- The front idler of a rubber track turns on a fixed axle between two side pieces. This is one of them; 1600 are needed a year.
- Datum: the idler's axis. The inner face lies 42 mm from the idler's mid-plane, against a shoulder of the axle. Outside the shoulder the axle has a 16.5 mm neck, 6 mm long, then an M20 thread with a nut.
- Behind, the piece joins a cross plate. Its front face is 107 mm behind the axis; it is 64 mm high, with its middle 8 mm above the axis.
- The idler must come out forwards with its axle, bearings and seals still together.
- The track runs round the front at 90 mm from the axis.
- Load: when the machine reverses at full pull, each run of the track pulls the idler with 7.6 kN, the upper one straight back and the lower one back and 41° down. That puts 6.7 kN back and 2.5 kN down on each side piece.
- Mud, stones and water.

The track always pulls the idler backwards, so the axle's seat can be open at the front. A slot 21 mm wide lets the whole idler slide in, and its closed end takes the pull. The nut only has to stop it creeping out.

Laser-cut S235 plate does this in one flat piece. I make it 10 mm thick because the axle's neck takes up the first 6 mm; only 4 mm of thread bears on the slot. The two loads together make 7.1 kN, and 7100 / (20 x 4) = 89 MPa, which mild steel stands. A 6 mm plate would leave the thread nothing to bear on.

The cheek is 56 mm high, which leaves at least 15 mm above and below the slot, and its outline drops 8 mm from the cross plate to the front end. The downward load bends it most at the cross plate: (2500 x 107 + 6700 x 8) / (10 x 56² / 6) = 61 MPa, and the thrust adds 6700 / (10 x 56) = 12 MPa. Mild steel stands these 73 MPa too. Its front corners stay within 42 mm of the axis, well inside the track.

The model, in CadQuery:

```python
"""Fork cheek, seen from the side: X forward, Y up, and the idler's axis at (1032, 302)."""

import cadquery as cq

IDLER = (1032, 302)
FORK_T = 10
FORK_Y = 915
DECK = 285
GUIDE = (50, 50, 4.7)

y, z = IDLER
middle = DECK + GUIDE[1] / 2

cheek = (
    cq.Workplane("XY")
    .polyline([
        (FORK_Y + FORK_T, middle - 28),
        (y + 30, z - 28),
        (y + 30, z + 28),
        (FORK_Y + FORK_T, middle + 28),
    ])
    .close()
    .extrude(FORK_T)
    .edges("|Z").edges(">X")
    .fillet(12)
)

# The idler's slot, open at the front
slot = (
    cq.Workplane("XY", origin=(y + (60 - 10.5) / 2, z, 0))
    .slot2D(60 + 10.5, 2 * 10.5)
    .extrude(FORK_T)
)

result = cheek.cut(slot)
```
